A round knife and its motor slide along their axis to set the slice's thickness. This part closes the rear of their welded housing and takes the push. Origin: the knife's axis; x sideways, y up.

- Housing: two 3 mm side walls with outer faces 102 mm apart, joined by a floor whose underside is at y −47.5. The part sits against their rear edges.
- A cover with 102 mm inside width slips over it.
- An 8 mm adjusting screw turns at (0, 5), held by collars on both faces.
- Two guide rods with M8 ends are fixed at (±19, 0). They must line up with the front guide's bore.
- An M5 stop screw slides through at (0, −8); its head meets the rear face.
- A cable passes above, its underside at y 16.5.
- Worst load: 1,400 N along the axis, in a collision.
- 200 a year; washed kitchen.

The rods' threads set the thickness; the collision load alone would need less. With 1,400 N in the middle of a 96 mm span, the bending moment is 33,600 N mm. Through the two central holes about 46 mm of width remains, and at 10 mm thick that section sees 44 MPa, where 304 yields at about 205 MPa; 5 mm would still hold, at 176 MPa. But the rods' M8 threads need at least one diameter of engagement, and past the 1.6 mm undercut at each rod's shoulder 10 mm gives them 8.4 mm.

The plate is laser cut from 304, so it can be welded straight to the housing. It is 102 mm wide, flush with the walls. A cover of 102 mm inside has no play over either, and a narrower plate would not free it, as it would still bind on the walls. The cover's designer is therefore asked to widen it to 102.6 mm inside, for 0.3 mm on each side, and any weld on the outer faces is ground flush. Its top edge is at y 14, under the cable. Its lower edge ends 1.7 mm above the floor's underside, which leaves a ledge for the weld.

Welding would pull finished holes out of line. The 8.5 mm screw hole, the 5.5 mm stop hole and both M8 threads are therefore made after welding, in a jig located by the front guide's bore.

CAD program (CadQuery, mm):

```python
"""Thrust plate. x and y are the brief's; z runs back from the blade's face. Its holes are drilled after welding, in a jig that the front guide's bore locates."""

import math
import cadquery as cq

SIDES = (-1, 1)
CLEAR = {3: 3.4, 4: 4.5, 5: 5.5, 6: 6.6, 8: 9}


def sin(angle):
    return math.sin(math.radians(angle))


def cos(angle):
    return math.cos(math.radians(angle))


ARM_Z = 745.5
ARM_LOW = ARM_Z - 22.5
PEDESTAL_X = 51
BLADE_D = 140
TILT = 15
EDGE_Z = 738
HEAD_Z = EDGE_Z + BLADE_D / 2 * cos(TILT)
THRUST_Z, THRUST_TOP = (142, 152), 14
GUIDE_RODS = [(s * 19, 0) for s in SIDES]
KNOB = (0, 5)
END_STOP = (0, -8)


def head_y(z, level=ARM_LOW):
    """The y of a horizontal level, here the underside of the housing's floor, at z behind the blade's face; the knife's axis is tilted by TILT."""
    return (level - HEAD_Z + z * sin(TILT)) / cos(TILT)


z0, z1 = THRUST_Z
bottom = head_y(z1) - 1

thrust = (
    cq.Workplane("XY", origin=(0, 0, z0))
    .moveTo(0, (bottom + THRUST_TOP) / 2)
    .rect(2 * PEDESTAL_X, THRUST_TOP - bottom)
    .extrude(z1 - z0)
    .edges("|Z")
    .fillet(2)
    .faces(">Z")
    .workplane(origin=(0, 0, z1))
    .pushPoints([KNOB])
    .hole(8.5)
    .pushPoints(GUIDE_RODS)
    .hole(8)
    .pushPoints([END_STOP])
    .hole(CLEAR[5])
)

result = thrust
```
